- Closes the front of an electronics compartment on a patrol vehicle and supports the lid's front edge.
- Datum: the wall's front face, the middle plane and the chassis top.
- Chassis: M5 screws come up from below, 147 each side and 45 behind the face.
- Side panels: nuts 345 each side, 37 and 237 up, on flanges behind the wall. The panels' inner faces are at 378. Up to 259 high the panels stay behind the wall; above that they reach forward to its front face.
- Floor: nuts 200 each side, 166 up.
- Lid: underside 317 up. Its outside is flat to 330 each side, then falls at 45° to 380.
- Lid screws: M4, 14 behind the face, at 105 and 315 each side. An 18 wide foam strip is squeezed to 4 under the lid.
- Cables pass within 81 of the middle, up to 61 high, and may swing 30.
- Load: 200 N leaning on the lid. Rain and spray.
- 30 a year.

The wall has to meet the chassis, sides, floor and lid, and one folded sheet does it without welding. I use 2 mm 5052-H32, which bends at a 2 mm inner radius, and powder coat it.

The top edge and both 45° slopes are folded back into ledges 24 mm deep. They follow the lid's shape and leave the 4 mm for the foam, with room for the 18 mm strip. The top ledge has four 7.1 mm holes for pressed-in M4 standoffs, which set the squeeze when the lid is screwed down.

The ledges don't meet, and the bare sheet would let rain in at four places. Each top corner has an opening about 5 mm wide and 4 mm high under the foam, and at the foot of each slope the wall's edge is up to 4 mm from the side panel. I fill all four with polyurethane sealant after powder coating, over the ledges' full depth: the top ones flush, before the foam is stuck on, the lower ones up to the foam's end, once the side panels are screwed on. To take a side panel off, its bead has to be cut, and a new one laid afterwards.

Two 30 mm wide tabs are folded back at the foot and lie on the chassis. Each takes a clinch nut, so the screws can come from below.

Six 5.5 mm holes reach the nuts in the side panels and floor. A notch 230 mm wide, open at the bottom and ending 112 mm above the chassis, lets the cables swing without touching an edge.

The model, in build123d:

```python
"""Front wall. x = 0 is its front face, with x to the rear, and y = 0 the middle plane; z = 0 is the ground, 283 under the chassis top (TUB_Z)."""

from build123d import *

SIDES = (-1, 1)
SKIN, HALF_W = 2, 380
SHOULDER_Z = 552
CHAMFER = 50
LID_Z = SHOULDER_Z + CHAMFER
WALL_SCREW_Y = 345
WALL_SCREW_Z = (320, 520)
LEDGE_W = 24
LEDGE_SCREW_X = 14
LEDGE_SCREW_Y = (105, 315)
FOAM_GAP = 4
NOTCH_HALF, NOTCH_Z, TAB_X = 115, 395, 45  # the notch for the cables, and the tabs' screws behind the face
POST_Y = 147
FLOOR_SCREW = (200, 449)
TUB_Z = 283


def mirrored(half):
    """A whole outline from its half at +x."""
    return [*half, *((-x, y) for x, y in reversed(half))]


CLEAR = {3: 3.4, 4: 4.5, 5: 5.5, 6: 6.6, 8: 9, 10: 11}  # clearance holes
CLINCH = {4: 5.4, 5: 6.4}  # holes for self-clinching nuts
STANDOFF_HOLE = {3: 4.2, 4: 7.1}


def flat(plane, points):
    """Points in the plane's own x and y; those given in space are dropped onto it."""
    return [p if len(tuple(p)) == 2 else tuple(plane.to_local_coords(Vector(p)))[:2] for p in points]


def plate(plane, outline, t, holes=(), windows=()):
    """A flat of sheet on the plane. holes: (diameter, centres); windows: outlines."""
    with BuildSketch(plane) as blank:
        Polygon(*flat(plane, outline), align=None)
        for d, centres in holes:
            with Locations(*flat(plane, centres)):
                Circle(d / 2, mode=Mode.SUBTRACT)
        for window in windows:
            with BuildSketch(mode=Mode.SUBTRACT) as opening:
                Polygon(*flat(plane, window), align=None)
                fillet(opening.vertices(), 1)
    extrude(blank.sketch, t, dir=plane.z_dir)


def fold(plane, a, b, angle, t):
    """A bend of inner radius t along the edge a-b, which has the sheet on its right; a positive angle folds up. Gives the flange's plane: x along the edge, y outward."""
    start, end = (plane.from_local_coords(p) for p in (a, b))
    edge, lift = Plane(start, end - start, plane.z_dir), 2 * t if angle > 0 else -t
    section = Face(Wire.make_polygon([start, end, end + edge.z_dir * t, start + edge.z_dir * t]))
    revolve(section, Axis(start + edge.z_dir * lift, edge.x_dir * (1 if angle > 0 else -1)), abs(angle))
    return Plane(edge.location * Pos(0, 0, lift) * Rot(angle, 0, 0) * Pos(0, 0, -lift))


def flange(plane, a, b, angle, t, length, holes=(), windows=(), ears=0):
    """A bend and its flat, which may overhang the bend's ends by ears."""
    leg, width = fold(plane, a, b, angle, t), (Vector(b) - Vector(a)).length
    plate(leg, rectangle(-ears, 0, width + ears, length), t, holes, windows)
    return leg


def rectangle(x0, y0, x1, y1):
    return [(x0, y0), (x1, y0), (x1, y1), (x0, y1)]


WALL_TOP, WALL_FOOT = LID_Z - SKIN - FOAM_GAP - 2 * SKIN, TUB_Z + 2 * SKIN
LEDGE_HALF, GABLE_HALF = HALF_W - CHAMFER - 2 * SKIN, HALF_W - 3 * SKIN
GABLE = [(GABLE_HALF, WALL_TOP - GABLE_HALF + LEDGE_HALF), (LEDGE_HALF, WALL_TOP)]
CORNER_TOP = GABLE[0][1] - 2 * SKIN  # where the wall's upright edges end, level with the tops of the side panels' flanges


def ledges(angle):
    """The seals' seats along a gable's top and slopes; the top one takes the standoffs that the lid is screwed down on."""
    (y, z), half, leg = GABLE[0], LEDGE_HALF - 1, LEDGE_W - 2 * SKIN
    standoffs = [(half + side * offset, LEDGE_SCREW_X - 2 * SKIN) for side in SIDES for offset in LEDGE_SCREW_Y]
    flange(Plane.YZ, (-half, WALL_TOP), (half, WALL_TOP), angle, SKIN, leg, [(STANDOFF_HOLE[4], standoffs)])
    for side in SIDES:
        flange(Plane.YZ, *[(side * (LEDGE_HALF + 1), WALL_TOP - 1), (side * y, z)][::side], angle, SKIN, leg)


with BuildPart() as wall:
    screws = [(side * y, z) for side in SIDES for y, z in (*((WALL_SCREW_Y, z) for z in WALL_SCREW_Z), FLOOR_SCREW)]
    plate(Plane.YZ, mirrored([(NOTCH_HALF, NOTCH_Z), (NOTCH_HALF, WALL_FOOT), (HALF_W - SKIN, WALL_FOOT), (HALF_W - SKIN, CORNER_TOP), *GABLE]), SKIN, [(CLEAR[5], screws)])
    ledges(90)  # the openings at their ends are filled with polyurethane sealant
    for y in (-POST_Y, POST_Y):
        flange(Plane.YZ, (y + 15, WALL_FOOT), (y - 15, WALL_FOOT), 90, SKIN, TAB_X + 8, [(CLINCH[5], [(TAB_X, y, 0)])])

result = wall.part
```
